- Supports a small pressure sensor's circuit board at the bottom of its holder, and sets how deep the sensor's port reaches into its sealing bore.
- Holder: pocket 9.0 mm across with a flat floor (the datum). A 3.4 mm bore goes on down from it, with a lead-in 0.35 mm deep.
- Sensor: round board 8.8 mm across. Under it is a 3.3 mm square body 0.65 mm high, then the port with an O-ring of 0.8 mm cord, centred 1.9 mm below the board.
- The whole ring must lie below the lead-in.
- A ring above presses the board down during assembly.
- Dry, up to 35 °C, next to live contacts.
- Needed: 120 a year.

The thickness has two limits. Under 0.65 mm, the sensor's square body would land on the pocket's floor before the board is supported. Over 1.15 mm, the top of the O-ring would rise into the lead-in: 1.9 - 0.4 - 0.35. I take 0.9 mm, midway, so ordinary turning tolerances are safe on both sides.

The disc is 8.8 mm across, for 0.1 mm of play all round in the pocket. Its hole is 5.2 mm. The square body measures 4.67 mm over its corners, and disc and board can each lie 0.1 mm off centre. A 4.8 mm hole would leave under 0.07 mm all round: a corner could then land on the disc and hold the board off its seat, with the O-ring up in the lead-in. At 5.2 mm there is 0.26 mm all round against 0.2 mm of play, and a ring 1.8 mm wide is left under the board's edge.

It touches a circuit board, so it must insulate; acetal does, and it stays flat under the press. It is faced, turned to 8.8 mm, drilled and parted off from 10 mm bar.

The model, in CadQuery:

```python
"""Backing disc."""

import cadquery as cq

DISC_T = 0.9
DISC_BORE = 5.2  # clears the corners of the sensor's square body

result = cq.Workplane("XY").circle(4.4).circle(DISC_BORE / 2).extrude(DISC_T)
```
